Leads enter a drone's arm through the open end of a 60 mm tube, lined to a 50 mm bore. An 11 mm bolt crosses the tube on its axis, 36 mm inside. Seen from the end and measured from the axis, two 11 mm power leads run 7 mm to either side and 15 mm below. One 3 mm data lead runs 18 mm to the side and 10 mm below. This part must keep them in those places, off the tube's edge and off the bolt, while the arm shakes at 25 to 47 Hz. It is fitted after the leads and their lugs, in a hub that may get damp. The need is 360 a year.

The leads need a soft holder on the tube's mouth, so I cut a disc from 4 mm EPDM sheet. It is 60 mm across, like the tube, and is glued to the end face.

The power holes are 10.6 mm, which grips the 11 mm leads by 0.4 mm. At their given places the leads pass 4 mm below the bolt, and 3.4 mm of rubber stays between the two holes. The data hole is 3 mm.

I repeat the data hole on the other side. The disc is then symmetrical and can go on with either face outward; the spare hole stays open.

The lugs are already on the leads, so nothing can be threaded through. A knife slit to each hole lets them in from the side. A flat shape like this needs no mould.

The part in CadQuery (millimetres):

```python
"""Cable grommet. Holds the leads off the tube's mouth and its cross bolt. A knife slit from the rim to each hole lets them in; the slits are not drawn"""

import cadquery as cq

TUBE_D = 60
POWER_D = 11
SIGNAL_D = 3
POWER_LANE, SIGNAL_LANE = (7, -15), (18, -10)
GROMMET_T, GROMMET_GRIP = 4, 0.4
BOTH = (1, -1)

grommet = (
    cq.Workplane("XY")
    .circle(TUBE_D / 2)
    .pushPoints([(s * POWER_LANE[0], POWER_LANE[1]) for s in BOTH])
    .circle((POWER_D - GROMMET_GRIP) / 2)
    .pushPoints([(s * SIGNAL_LANE[0], SIGNAL_LANE[1]) for s in BOTH])
    .circle(SIGNAL_D / 2)
    .extrude(GROMMET_T)
)

result = grommet
```
